Linesmen read from a pointer whether the breaker's closing spring is charged. This part on the cam shaft must hold the pointer on "uncharged" until the spring is safely past dead centre.

The shaft end is Ø12 and 8 mm long, in front of a Ø20 shoulder. A gear wheel with a 23 mm bore and a bush runs behind that shoulder and must be kept on.

The pointer's arm carries a hardened Ø5 pin, which ends 3.8 mm in front of the shoulder; the arm itself is at 13.8 mm. On "uncharged" the pin's centre is 23.8 mm from the shaft's axis. A spring presses it inward with about 34 N, and at "charged" the arm stops with the pin at 12.5 mm.

Charging turns the shaft by 192°, anticlockwise as seen from the front, with dead centre at 180°. The pin must drop between the two, and be lifted again over the other 168°. 1,500 a year, 10,000 turns each.

A snail does this with one rim. Over 185° its radius is 21.3 mm, which is 23.8 less the pin's 2.5, so the pointer can't move while the spring is being charged. Then the rim steps down. The edge passes the pin's middle at 177°, but the pin is thick and clears the step only at about 185°, between dead centre and latch. From there the rim rises smoothly and lifts the pin as the breaker closes.

The low part has a radius of 8.5 mm. The dropped pin stays 1.5 mm off it, as the arm has its own stop.

The hub is 8 mm thick, so the pin overlaps it by 4.2 mm. Its large side covers the wheel's bush and keeps the wheel on. A 3 mm cross pin fixes it to the shaft at the right angle. That pin also goes in with the hub half a turn out, and the pointer then shows a charged spring as "uncharged"; with the hub back to front, the step runs into the pointer's pin. So the hub's front face has a 1 mm dot, drilled 0.5 mm deep beside the bore, at the long end of the cross hole. The cam shaft's designer is asked for a like dot on the shaft's front end, 4 mm from its axis, over the end of its cross hole that lies 5° from the keyways. The hub is on the right way when both dots show, side by side.

Tempered 42CrMo4 plate keeps the step's edge sharp under the hard pin. The snail is milled with the blank held on two holes, the bore's and a 6 mm one.

CAD program (build123d, mm):

```python
"""Flag hub. Keeps the wheel on the cam shaft. Its rim is a snail: the charge pointer rides on it until the crank is past dead centre, drops off its step, and is lifted again as the breaker closes."""

import math
from build123d import *

UP = (Align.CENTER, Align.CENTER, Align.MIN)
CUT = Mode.SUBTRACT


def polar(radius, degrees):
    return Vector(radius * math.cos(math.radians(degrees)), radius * math.sin(math.radians(degrees)))


def heading(v):
    return math.degrees(math.atan2(v.Y, v.X))


CROSS_PIN_D = 3
FORK_PIN_D = 5
HAND = Vector(-123, 125)
CHARGE_FLAG = Vector(-161, 147)
MODULE = 1.5
WHEEL_TEETH = 66
PINION_TEETH = 20
CENTRES = MODULE * (WHEEL_TEETH + PINION_TEETH) / 2
HAND_SIDE = -17
CAM = HAND - polar(CENTRES, HAND_SIDE)
HUB_T = 8
FLAG_BORE = 12
CHARGED = 192
FIXTURE_D = 6
FOLLOWER = polar(12, heading(CAM - CHARGE_FLAG) - 75)
SNAIL_R, SNAIL_FLOOR, SNAIL_NOSE, SNAIL_TOP = (CHARGE_FLAG + FOLLOWER - CAM).length - FORK_PIN_D / 2, 8.5, 12, 45
SNAIL_STEP = heading(CHARGE_FLAG + FOLLOWER - CAM) - CHARGED + 15  # the follower drops 2 to 10 past dead centre, where the spring carries the cam on to its latch
SNAIL_FIXTURE = polar(14, 280)
HUB_PIN_WAY = 350
HUB_DOT, DOT_D, DOT_DEEP = polar(8, HUB_PIN_WAY), 1, 0.5  # goes beside the dot on the shaft's end, as the cross pin also fits the wrong way round


def belted(*circles):
    """The face inside a belt laid anticlockwise round circles (centre, radius)."""
    circles = [(Vector(centre), radius) for centre, radius in circles]
    normals = [heading(b - a) - math.degrees(math.acos((ra - rb) / (b - a).length)) for (a, ra), (b, rb) in zip(circles, circles[1:] + circles[:1])]
    return joined_up([[c + polar(r, normals[k - 1] + (normals[k] - normals[k - 1]) % 360 * t) for t in (0, 0.5, 1)] for k, (c, r) in enumerate(circles)])


def joined_up(bends):
    """A face from arcs (three points) and corners (one), with straight lines between them."""
    edges = []
    for bend, after in zip(bends, bends[1:] + bends[:1]):
        if len(bend) == 3:
            edges.append(Edge.make_three_point_arc(*bend))
        if (after[0] - bend[-1]).length > 1e-6:
            edges.append(Edge.make_line(bend[-1], after[0]))
    face = Face(Wire(edges))
    return face if face.normal_at().Z > 0 else -face


def holes(d, *places):
    with Locations(*places):
        Circle(d / 2, mode=CUT)


def drilled(d, depth, *places, align=UP):
    with Locations(*places):
        Cylinder(d / 2, depth, align=align, mode=CUT)


def cross_hole(d, z, way=0, length=80):
    drilled(d, length, Pos(0, 0, z) * Rot(0, 0, way) * Rot(0, 90, 0), align=Align.CENTER)


def ease(sketch, radius):
    """Rounds the inside corners of an outline."""
    face = sketch.face()
    edges = face.outer_wire().edges()

    def hollow(corner):
        ways = [(edge % t) * (1 - 2 * t) for edge in edges for t in (0, 1) if (edge @ t - corner).length < 1e-4]
        middle = ways[0] + ways[1]
        return middle.length > 0.02 and not face.is_inside(corner + middle.normalized() * 0.05)

    fillet([vertex for vertex in face.outer_wire().vertices() if hollow(Vector(vertex))], radius)


with BuildPart() as part:
    with BuildSketch() as outline:
        add(belted(((0, 0), SNAIL_FLOOR), (polar(SNAIL_R - SNAIL_NOSE, SNAIL_TOP), SNAIL_NOSE)))
        add(joined_up([[Vector()], [polar(SNAIL_R, way) for way in (SNAIL_STEP, (SNAIL_STEP + SNAIL_TOP) / 2, SNAIL_TOP)]]))
        ease(outline, 1.5)
        holes(FLAG_BORE, (0, 0))
        holes(FIXTURE_D, SNAIL_FIXTURE)
    extrude(amount=HUB_T)
    cross_hole(CROSS_PIN_D, HUB_T / 2, HUB_PIN_WAY)
    drilled(DOT_D, 2 * DOT_DEEP, HUB_DOT + Vector(0, 0, HUB_T), align=Align.CENTER)  # in the front face

result = part.part
```
